Please design the plug that keeps dirt out of an SC fibre port between jobs. It is pushed in and pulled out by hand, many times, and must stay put in a tool bag.

Measure from the port's mouth. The port's body is 12.8 × 9.4 mm outside. Its bore is 9.1 × 7.5, with a key slot 2.2 wide in the middle of one long side. Two latch hooks narrow the bore to 8.2 mm across its width, between 4.6 and 6.2 mm deep. A sleeve holder, 4.6 mm across, rises from the bottom to 7.7 mm below the mouth and must not be touched. A lid closes over the port, so no more than 7 mm may stand out. Each meter has two ports: 20,000 a year.

Repeated fitting by hand asks for something soft that forgives tolerances, so the cap is injection moulded in TPE.

The stem is 8.2 × 7.4 mm at the mouth and tapers slightly, so it passes between the latch hooks. It ends 7.5 mm deep, 0.2 mm short of the sleeve holder. Grip comes from four small ribs on the long sides. They press into the bore by 0.05 mm at the inner end and 0.25 mm at the mouth, so the cap starts easily and tightens as it goes home. They stand 5 mm apart and miss the key slot.

The stem is hollow, with walls of about 1 mm, which lets it yield and keeps the moulding thin. Outside, a flange the size of the port's body overhangs a slightly smaller neck and gives a fingernail an edge. Only 2.5 mm stands out.

The part in CadQuery (millimetres):

```python
"""Dust cap."""

import cadquery as cq

SC_W = 12.8
SC_H = 9.4
SC_BORE_H = 7.5
SC_PLUG_W = 9
CAP_NECK, CAP_T = 1.6, 0.9
CAP_REACH, CAP_GRIP = 7.5, 0.25


def rounded_rect(width, height, radius):
    return cq.Sketch().rect(width, height).vertices().fillet(radius)


def make_dust_cap():
    """The adapter's mouth is at z = 0."""
    cap = (
        cq.Workplane("XY", origin=(0, 0, CAP_NECK))
        .placeSketch(rounded_rect(SC_W, SC_H, 0.4))
        .extrude(CAP_T)
    )
    neck = (
        cq.Workplane("XY")
        .placeSketch(rounded_rect(SC_W - 1, SC_H - 0.6, 0.4))
        .extrude(CAP_NECK)
    )
    plug = (
        cq.Workplane("XY")
        .workplane(invert=True)
        .placeSketch(rounded_rect(SC_PLUG_W - 0.8, SC_BORE_H - 0.1, 0.5))
        .extrude(CAP_REACH, taper=0.5)
    )
    # Ribs that grip the adapter's bore
    rib = cq.Solid.makeCone(0.55, 0.5 + CAP_GRIP, CAP_REACH - 1)
    ribs = (
        cq.Workplane("XY", origin=(0, 0, -CAP_REACH + 1))
        .rarray(5, SC_BORE_H - 1, 2, 2)
        .eachpoint(lambda loc: rib.moved(loc))
    )
    cavity = (
        cq.Workplane("XY", origin=(0, 0, -CAP_REACH))
        .placeSketch(rounded_rect(SC_PLUG_W - 2.8, SC_BORE_H - 2, 0.5))
        .extrude(CAP_REACH + CAP_NECK - 0.4, taper=0.5)
        .faces(">Z")
        .edges()
        .fillet(0.35)
    )
    return cap.union(neck).union(plug).union(ribs).cut(cavity)


result = make_dust_cap()
```
